Closes a frameless torque motor and carries its encoder's read head. Datum: motor axis and the housing's open end face; outward is positive.
- Aluminium housing: bore 230.15, outside 262, eight M6 threads on a 246 circle, the first 22.5 degrees from x.
- Stator: 230 diameter, glued in, its iron ending at -11. Only its outer 4 mm is free of windings, which reach -1.5. The plate must clamp it.
- Encoder ring: 150 diameter, turning, from +7 to +17. Its hub turns inside the plate, 148 diameter from -1 to +6. The read head may stand anywhere from +3 to +7; two M3 at x -84.3, y ±9.
- M3 threads also for a circuit board (0, 110.5 and ±40, 87), a torque arm (80, ±9), a connector (±35.5, -78.5) and a cable clip (96, 12.5).
- A motor lead with its plug passes at radius 100, 145 degrees from x, and needs a 16 mm hole.
- Peak motor torque 50 N m; dry indoor air; 12 a year.

One turned piece does three jobs: it centres in the housing, clamps the stator and gives the read head a steady deck. The lip and the flange's seat are turned in one holding, and the deck is then faced parallel to that seat, which keeps it square to the axis.

The lip is 230.05 outside and 224 inside, so it presses on the stator's free rim and clears the windings. It is faced until the iron stands 0.04 proud, so the screws clamp the stator before the flange closes.

The deck is 5 thick. That puts the read head at +5, within its range, and gives the M3 screws a full thread right through. The bore is 152, leaving 2 mm round the hub that turns in it; the encoder ring turns 2 above the deck. Aluminium 6061-T6 is light, taps well and grows with an aluminium housing. It stays bare, as it is enclosed and dry.

CAD program (OpenSCAD, mm):

```openscad
// Azimuth end plate. The housing's open end face, the brief's datum, lies at z = 116 here; outward is +z.

$fn = 96;
eps = 0.01;

EDGE = 0.5;  // lead-in and edge break
PLATE_PLAY = 0.1;
STATOR_BOND = 0.15;
STATOR_BITE = 0.04;  // the end plate's lip is faced until the stack stands this proud of it
M3 = 3;
M6_CLEARANCE = 6.6;  // ISO 273

// frameless torque motor
motor_od = 230;
gap_d = 184;
ends = 9.5;  // height of the end windings
ring = 150;  // encoder ring, outside
plate_od = 262;
plate_pcd = 246;
plate_screws = 8;
joiner = [64, -70];  // harness connector on the end plate: width, y

STACK = 30;
STACK_RIM = 3;
WINDING_GAP = 1.5;
PLATE_T = 5;
stack_z = 75;
plate_z = stack_z + STACK + ends + WINDING_GAP;
deck_z = plate_z + PLATE_T;

RIDE_HEIGHT = 0.8;
READ_HEAD_W = 17;
READ_HEAD_SCREWS = 18;
TAB_POST = [80, 9];
LEAD_ANGLE = 145;
LEAD_HOLE = 16;  // the motor's plug passes sideways
LANE_STEP = 8;
CLIP_SCREW_Y = 12.5;
JOINER_EARS = [3.5, -8.5];
BOARD_SHIFT = 30;
BOARD_SCREWS = [[-40, 57], [0, 80.5], [40, 57]];

// Where the signal cable (0) and the power cable (1) pass the encoder ring.
function lane(k = 0) = ring / 2 + 17 + k * LANE_STEP;

head_x = -(ring + READ_HEAD_W) / 2 - RIDE_HEIGHT;

small = [
    for (s = [-1, 1]) [head_x, s * READ_HEAD_SCREWS / 2],
    for (p = BOARD_SCREWS) [p[0], p[1] + BOARD_SHIFT],
    [lane(0.5), CLIP_SCREW_Y],
    for (s = [-1, 1]) [TAB_POST[0], s * TAB_POST[1]],
    for (s = [-1, 1]) [s * (joiner[0] / 2 + JOINER_EARS[0]), joiner[1] + JOINER_EARS[1]]
];

// The end plate's lip centres it and clamps the bonded stator on its shoulder;
// its deck carries read head, torque arm, clip and board.
module plate_section() {
    lip_z = stack_z + STACK - STATOR_BITE;
    od = plate_od / 2;
    lip = (motor_od + STATOR_BOND - PLATE_PLAY) / 2;
    inside = motor_od / 2 - STACK_RIM;
    bore = ring / 2 + 1;

    polygon([
        [inside, lip_z + EDGE], [inside + EDGE, lip_z],
        [lip - EDGE, lip_z], [lip, lip_z + EDGE],
        [lip, plate_z],
        [od - EDGE, plate_z], [od, plate_z + EDGE],
        [od, deck_z - EDGE], [od - EDGE, deck_z],
        [bore + EDGE, deck_z], [bore, deck_z - EDGE],
        [bore, plate_z + EDGE], [bore + EDGE, plate_z],
        [inside, plate_z]
    ]);
}

module through_hole(d) {
    translate([0, 0, plate_z - eps])
        cylinder(d = d, h = PLATE_T + 2 * eps);
}

difference() {
    rotate_extrude($fn = 360)
        plate_section();

    // plate screws
    for (k = [0 : plate_screws - 1])
        rotate([0, 0, (k + 0.5) * 360 / plate_screws])
            translate([plate_pcd / 2, 0, 0])
                through_hole(M6_CLEARANCE);

    // motor leads
    rotate([0, 0, LEAD_ANGLE])
        translate([(motor_od + gap_d) / 4 - 3.5, 0, 0])
            through_hole(LEAD_HOLE);

    // read head and posts
    for (p = small)
        translate([p[0], p[1], 0])
            through_hole(M3);
}
```
